Bottom shell of a mower's lift-out control console. Datum: middle of the console's face, z outward, millimetres.

- Top shell's rim: z -8, corners as x, y, radius: (117, 29, 16), (62, 51, 150), (0, 57, 200), (-62, 51, 150), (-117, 29, 16), (-84, -63, 26), (-42, -73, 26), (-14, -51, 24), (95, -49, 14). Foam tape between the shells is 0.8 thick when squeezed.
- Circuit board underside: z -11.6. Six 2.9 screws, each with a seal under its head, clamp it to the top shell: (62, 31), (-78, 18), (-86, -12), (-22, -37), (52, -38), (88, -11).
- Keys press on the board at (82, -31), (81, 9), (-43, 4), and a direction pad at four points 12 from its middle, (-57, -36).
- Recess in the mower: floor z -22, tilted 16°, walls upright. The console lifts straight up.
- Two 10 × 4 magnets at (±50, 0) pull toward the floor.
- Lead grommet at (-6, -35), for a 10 hole in a 3.5 wall. Its flange stands 2 out of the base, over a slot in the recess's floor that also takes the lead.
- Rain and sun; 15,000 a year.

This shell closes the console against rain and backs up its board. It is moulded in ASA, which stands the sun when the console is taken out.

The tilt decides the sides. Square to the face, they would lean 16° from the upright recess walls and catch on one side when lifted. They slope inward by 18° instead, so the console comes straight out. The same slope frees the part from its mould.

The walls are 2.1 mm. The rim stops at z -8.8, which leaves the tape its 0.8 mm. Six bosses reach up to the board and clamp it. The screw heads sit in deep recesses from below, with their seals on 1.8 mm of material, so no screw lets water in or stands out of the base.

Four thin posts stop just at the board, behind the three keys and the middle of the direction pad, so it doesn't bend far under a thumb. The magnets sit in round pockets over a floor of 1.3 mm, thin enough for their pull. Round the lead's hole the floor thickens to the grommet's 3.5 mm.

The model, in CadQuery:

```python
"""Console base. ."""

import math
import cadquery as cq

DRAFT = 0.7
WALL = 3.5
SMALL_CLEAR = 3.3
MAGNET = (10, 4)
LID_PORT = 10
CONSOLE_AT, CONSOLE_TILT, CONSOLE_T, CONSOLE_SPLIT, CONSOLE_WALL = (0, 175, 211.5), 16, 22, 8, 2.2
CONSOLE = [(117, 29, 16), (62, 51, 150), (0, 57, 200), (-62, 51, 150), (-117, 29, 16), (-84, -63, 26), (-42, -73, 26), (-14, -51, 24), (95, -49, 14)]
PAD_AT = (-57, -36)
KEYS = [(82, -31), (81, 9), (-43, 4)]
CONSOLE_SCREWS = [(62, 31), (-78, 18), (-86, -12), (-22, -37), (52, -38), (88, -11)]
CONSOLE_BOARD_Z = -10
CONSOLE_GAP, CONSOLE_MAGNET = 0.8, (50, 0)
COIL_AT = (-6, 141, 188.7)
COIL_R = 6.3
PCB_T = 1.6


def left_right(points):
    """Each place and its mirror image."""
    return [(side * p[0], *p[1:]) for p in points for side in (1, -1)]


def polar(r, angle):
    return r * math.cos(math.radians(angle)), r * math.sin(math.radians(angle))


def slope(angle):
    return math.tan(math.radians(angle))


def outline(corners, grow=0.0, z=0.0):
    """A closed wire round corners (x, y, radius), anticlockwise, grown outward."""
    points, turns = [cq.Vector(c[0], c[1], z) for c in corners], []
    for k, p in enumerate(points):
        u, v = (p - points[k - 1]).normalized(), (points[(k + 1) % len(points)] - p).normalized()
        half, way = math.acos(min(u.dot(v), 1)) / 2, math.copysign(1, u.cross(v).z)
        out = cq.Vector(u.y + v.y, -u.x - v.x, 0).normalized()
        p = p + out * (grow / math.cos(half))
        r = max(corners[k][2] + way * grow, 0.3)
        turns.append((p - u * (r * math.tan(half)), p - out * (way * r * (1 / math.cos(half) - 1)), p + v * (r * math.tan(half))))
    edges = []
    for k, turn in enumerate(turns):
        edges.append(cq.Edge.makeThreePointArc(*turn))
        edges.append(cq.Edge.makeLine(turn[2], turns[(k + 1) % len(turns)][0]))
    return cq.Wire.assembleEdges(edges)


def slab(corners, z0, z1, grow=0.0, draft=DRAFT):
    """An outline at z0, drawn to z1 and narrowing by the draft."""
    sections = [outline(corners, grow, z0), outline(corners, grow - abs(z1 - z0) * slope(draft), z1)]
    return cq.Workplane(obj=cq.Solid.makeLoft(sections, True))


def pegs(points, d, z0, z1, draft=DRAFT):
    """Round bosses or core pins, d across at z0 and narrowing toward z1; a negative draft widens them."""
    length, start, way = abs(z1 - z0), cq.Vector(0, 0, z0), cq.Vector(0, 0, math.copysign(1, z1 - z0))
    if draft:
        peg = cq.Solid.makeCone(d / 2, d / 2 - length * slope(draft), length, start, way)
    else:
        peg = cq.Solid.makeCylinder(d / 2, length, start, way)
    return cq.Workplane("XY").pushPoints(points).eachpoint(lambda loc: peg.moved(loc))


def holes(points, d, z0, z1):
    return pegs(points, d, z0, z1, 0)


LEAD_PORT = (COIL_AT[0], COIL_AT[1] - COIL_R)
CONSOLE_MAGNETS, CONSOLE_MAGNET_Z = left_right([CONSOLE_MAGNET]), 1.3 - CONSOLE_T
CONSOLE_PORT = (LEAD_PORT[0], (LEAD_PORT[1] - CONSOLE_AT[1] + polar(CONSOLE_T + 2, CONSOLE_TILT)[1]) / polar(1, CONSOLE_TILT)[0])
CONSOLE_SCREW_Z, CONSOLE_RIM_Z = CONSOLE_BOARD_Z - PCB_T - 1.8, -CONSOLE_SPLIT - CONSOLE_GAP

under = CONSOLE_BOARD_Z - PCB_T
base = (
    slab(CONSOLE, CONSOLE_RIM_Z, -CONSOLE_T, 0, 18)
    .cut(slab(CONSOLE, CONSOLE_RIM_Z, CONSOLE_WALL - CONSOLE_T, -CONSOLE_WALL, 18))
    .union(pegs([PAD_AT, *KEYS], 3.4, under, 1 - CONSOLE_T, -DRAFT))  # posts behind the keys
    .union(pegs([CONSOLE_PORT], LID_PORT + 5, 1 - CONSOLE_T, WALL - CONSOLE_T))
    .union(pegs(CONSOLE_MAGNETS, MAGNET[0] + 3.4, CONSOLE_MAGNET_Z, CONSOLE_MAGNET_Z + MAGNET[1]))
    .cut(holes(CONSOLE_MAGNETS, MAGNET[0] + 0.1, CONSOLE_MAGNET_Z, CONSOLE_MAGNET_Z + MAGNET[1]))
    .union(pegs(CONSOLE_SCREWS, 9.6, under, 1 - CONSOLE_T, -DRAFT))
    .cut(pegs(CONSOLE_SCREWS, 6.2, CONSOLE_SCREW_Z, -CONSOLE_T, -DRAFT))
    .cut(holes(CONSOLE_SCREWS, SMALL_CLEAR, under, CONSOLE_SCREW_Z))
    .cut(holes([CONSOLE_PORT], LID_PORT, -CONSOLE_T, WALL - CONSOLE_T))
)

result = base
```
